The wheel wanted here turns a toy quadcopter's rotor at up to 6,000 rpm with 5 mN m, or 14 mN m for a moment if the propeller jams.

Its pinion is nylon, module 0.3, 20°, 11 teeth, profile shift +0.3, and lies 12 mm from the rotor's axis; moulding errors move that by up to 0.11 either way. Heights are from the floor, in mm: pinion z 26 to 29.3. The rotor shaft has a knurl 2.08 over its crests from z 26.4 to 30.5, where a wider hexagon begins and stops the hub. Below, a bronze bush 4 across ends at z 26; leave 0.2 of end play and touch nothing but bronze. The housing leaves a radius of 10.9, from z 25.8 to 29.4, with more height within 3.8 of the axis. The pod isn't sealed, so expect some dust and no grease after assembly. 400,000 a year.

Centres of 12 mm at module 0.3 make 80 teeth in all, so the wheel has 69. I mould it in acetal, which runs well dry against nylon.

The centre error decides the tooth form. A shift of -0.43 and teeth thinned by 0.08 mm leave enough play when the centres close by 0.11 mm, and enough overlap when they open by as much. The tip radius is 10.52 mm, inside the 10.9 allowed.

A jam puts 14 / 10.35 = 1.4 N on a tooth. The teeth are 0.67 mm high and 0.55 mm thick at the root, so with a 2 mm face and the load at the tip that is about 9 MPa at the root. Acetal yields at some 60, so more width would only add mass. A rim and six spokes 1.1 mm wide replace a solid disc.

The hub is longer than the face, from z 26.2 to 30.5, to use the knurl's length. Its 2.00 mm bore has 0.08 mm of press. The foot is 3.7 mm across, smaller than the bush, so it rubs on bronze alone.

The part in build123d (millimetres):

```python
"""Spur gear."""

import math
from build123d import *

DRAFT = 1  # degrees
MODULE = 0.3
GEAR_TEETH = 69
BACKLASH = 0.08
GEAR_SHIFT = -0.43
BUSH_L = 2
UPPER_BUSH = 24
END_PLAY = 0.2  # between the hub's foot and the bush
SEAT_D = 2.08
HEX_FROM = 30.5
GEAR_Z, GEAR_FACE, GEAR_HUB_D, SPOKES = 26.6, 2, 4.2, 6
PRESS = 0.08


def level(z):
    return Plane.XY.offset(z)


def post(d, tip, root, draft=DRAFT):
    """A drafted boss or core pin on the z axis, d across at its tip."""
    wide = d / 2 + abs(root - tip) * math.tan(math.radians(draft))
    return Solid.make_cone(d / 2, wide, abs(root - tip), Plane((0, 0, tip), x_dir=(1, 0, 0), z_dir=(0, 0, root - tip)))


def teeth(count, shift, thinned=0):
    """The outline of a 20 degree involute wheel, with a tooth on +x."""
    pitch, pressure = MODULE * count / 2, math.radians(20)
    base, tip, root = pitch * math.cos(pressure), pitch + MODULE * (1 + shift), pitch - MODULE * (1.25 - shift)
    start = max(base, root)

    def flank(r, side, k):
        roll = math.acos(min(base / r, 1))
        half = (math.pi / 2 + 2 * shift * math.tan(pressure) - thinned / MODULE) / count + math.tan(pressure) - pressure - math.tan(roll) + roll
        angle = 2 * math.pi * k / count + side * half
        return r * math.cos(angle), r * math.sin(angle)

    with BuildSketch() as wheel:
        with BuildLine():
            for k in range(count):
                for side in (-1, 1):
                    ThreePointArc(*[flank(r, side, k) for r in (start, (start + tip) / 2, tip)])
                    if root < base:
                        Line(flank(root, side, k), flank(base, side, k))
                Line(flank(tip, -1, k), flank(tip, 1, k))
                Line(flank(root, 1, k), flank(root, -1, k + 1))
        make_face()
    return wheel.sketch


rim = MODULE * GEAR_TEETH / 2 - 1.4
with BuildPart() as gear:
    extrude(level(GEAR_Z) * teeth(GEAR_TEETH, GEAR_SHIFT, BACKLASH), amount=GEAR_FACE)
    with Locations((0, 0, GEAR_Z)):
        Hole(rim)
    with BuildSketch(level(GEAR_Z + 0.4)):
        with PolarLocations(rim / 2 + 0.5, SPOKES):
            Rectangle(rim - 0.6, 1.1)
    extrude(amount=GEAR_FACE - 0.8)
    add(post(GEAR_HUB_D - 0.5, UPPER_BUSH + BUSH_L + END_PLAY, GEAR_Z + 1))  # rests on the upper bush
    add(post(GEAR_HUB_D, HEX_FROM, GEAR_Z + 0.4))
    with Locations((0, 0, HEX_FROM)):
        Hole((SEAT_D - PRESS) / 2)
    chamfer(gear.faces().sort_by(Axis.Z)[-1].inner_wires()[0].edges(), 0.1)

result = gear.part
```
